We need the bearers for three raised walkways in a food plant that is hosed down daily. Each walkway is 820 mm wide. Measure from the inner face of its end plate, x = 0; the near face of the cross tube at the far end is at x = 1577.8 mm. Plate and tube are both 50 mm high and level with each other, and the bearers join them and finish flush at the top.

Three bearers lie side by side, one on the walkway's centre line and one 385 mm to either side. A floor sheet about 3 mm thick is welded to their tops. One person, 1500 N, may stand anywhere, and a bearer may sag by no more than 1/200 of its length. Nine are needed a year.

The bearer spans 1577.8 mm and must carry 1500 N at its middle without help from its neighbours. That is 1500 x 1578 / 4 = 592 N m.

I take 304 stainless box tube, 50 x 50 x 2 mm, which matches the height of the end plate and cross tube. Its section modulus is 5908 mm³, so the stress is 100 MPa. It sags 4.3 mm, and 7.9 mm is allowed. A 40 x 40 x 2 tube would hold the load but sag 8.7 mm, so it fails.

A closed tube also has no ledges to hold wash water, and both ends are shut by the pieces they meet. The piece is a plain square saw cut at 1577.8 mm with no holes: everything else is welded to its outside, and all nine come off one saw stop.

The part in OpenSCAD (millimetres):

```openscad
// Walkway beam. It is drawn on end: its length runs up z, and z = 0 is the end that meets the end plate, x = 0 on the walkway.

$fn = 96;

PLATE = 6.35;
PAD_PLATE = 15.88;
TUBE_50 = [50, 50, 2.5];
LEG_TUBE = [50, 50, 2];
HALF_50 = TUBE_50[0] / 2;
FIELD = 1650;
EDGE_X = 2 * FIELD;
SPLICE = PAD_PLATE + PLATE;
WALK_START_X = FIELD + HALF_50 + SPLICE;

module box_section(tube) {
    wall = tube[2];
    bore = [tube[0] - 2 * wall, tube[1] - 2 * wall];
    difference() {
        offset(r = wall) square(bore, center = true);
        square(bore, center = true);
    }
}

linear_extrude(height = EDGE_X - HALF_50 - WALK_START_X)
    box_section(LEG_TUBE);
```
